Where an actuator's aluminium tube stands on its gearbox, rain must be kept out of the joint.

- The tube's outline, from the rod's axis: 13 mm radius, drawn out toward +x by straight sides that close in at 21° each, to a flat end at x = 19.5 with 3 mm corners. Its wall is 1.4 mm thick, but only 1 mm across the middle 9 mm of the flat end, where the tube has a recess inside.
- The gearbox has a raised metal land inside this outline, 1.1 mm from the edge and 0.8 mm high. The tube is pulled down onto it.
- Two ears of the gearbox, each 9.4 mm wide, stand beside the tube's round side at 135° and 225° from +x. At the joint they are 0.09 mm outside the outline.
- The two screws that pull it down, at (13, ±5.6), come from inside the sealed gearbox.
- Protection IP54, -20 to 60 °C, with lithium grease on the inner side.
- It stays in place for the actuator's life.
- Plan for 50,000 a year.

Here the joint is flat and the metal land fixes its gap, so a flat ring cut from rubber sheet is enough. I chose NBR because grease reaches it from inside.

Thickness sets the squeeze. A 1 mm sheet in the 0.8 mm gap is pressed by 0.2 / 1 = 20%. The land takes the rest of the screws' force, so the rubber is not crushed and the tube stands square on metal.

Beside the two ears, a width of 1 mm would be too much. Pressed to 0.8 mm, the rubber would spread to 1 × 1 / 0.8 = 1.25 mm, but between land and ear it has only 1.1 + 0.09 = 1.19 mm, so it could hold the tube off the land. The ring's outer edge is therefore set back by 0.2 mm for 11 mm along each ear. The 0.8 mm that is left there spreads to 1 mm and has room.

Elsewhere the ring follows the tube's outline and is 1 mm wide. It therefore lies wholly under the wall, with 0.4 mm to spare where that is 1.4 mm thick and none at the middle of the flat end. It stays 0.1 mm outside the land, which also centres it during assembly.

It has no eyes for the screws. Both pass inside the ring and start in a space that is already sealed, so water has no way along them.

CAD program (FreeCAD, mm):

```python
"""Tube gasket."""

from math import cos, radians, sin, tan

import FreeCAD as App
import Part
from FreeCAD import Vector

GASKET = 1
GASKET_W = 1
BOX_END = 19.5
TUBE_R = 13
TUBE_TAPER = 21
TUBE_CORNER = 3
EAR_ANGLES = (135, 225)
EAR_SETBACK = 0.2
EAR_SETBACK_L = 11


def polar(r, angle):
    return r * cos(radians(angle)), r * sin(radians(angle))


def tube_outline(inset=0):
    """Round about the rod, drawn out toward +x, where the tube holds limit switches."""
    r, end = TUBE_R - inset, BOX_END - inset
    x, y = polar(r, 90 - TUBE_TAPER)
    tip = y - (end - x) * tan(radians(TUBE_TAPER))

    # Rounded corners at the +x end, from the tapered side to the end face
    corner = TUBE_CORNER - 1.5 * inset
    turn = 90 - TUBE_TAPER
    centre = Vector(end - corner, tip - corner * tan(radians(turn / 2)), 0)
    a, b, c = [centre + Vector(*polar(corner, angle), 0) for angle in (turn, turn / 2, 0)]
    a2, b2, c2 = [Vector(p.x, -p.y, 0) for p in (a, b, c)]

    top, bottom = Vector(x, y, 0), Vector(x, -y, 0)
    edges = [
        Part.LineSegment(bottom, a2).toShape(),
        Part.Arc(a2, b2, c2).toShape(),
        Part.LineSegment(c2, c).toShape(),
        Part.Arc(c, b, a).toShape(),
        Part.LineSegment(a, top).toShape(),
        Part.Arc(top, Vector(-r, 0, 0), bottom).toShape(),
    ]
    return Part.Face(Part.Wire(edges))


thickness = Vector(0, 0, GASKET)

gasket = tube_outline().extrude(thickness).cut(tube_outline(GASKET_W).extrude(thickness))

# The outer edge is set back beside the gearbox's ears, where the squeezed rubber has little room
kept = Part.makeCylinder(TUBE_R - EAR_SETBACK, GASKET)
for angle in EAR_ANGLES:
    setback = Part.makeBox(5, EAR_SETBACK_L, GASKET, Vector(TUBE_R - 3, -EAR_SETBACK_L / 2, 0))
    setback.rotate(Vector(0, 0, 0), Vector(0, 0, 1), angle)
    gasket = gasket.cut(setback.cut(kept))

result = gasket
Part.show(result)
```
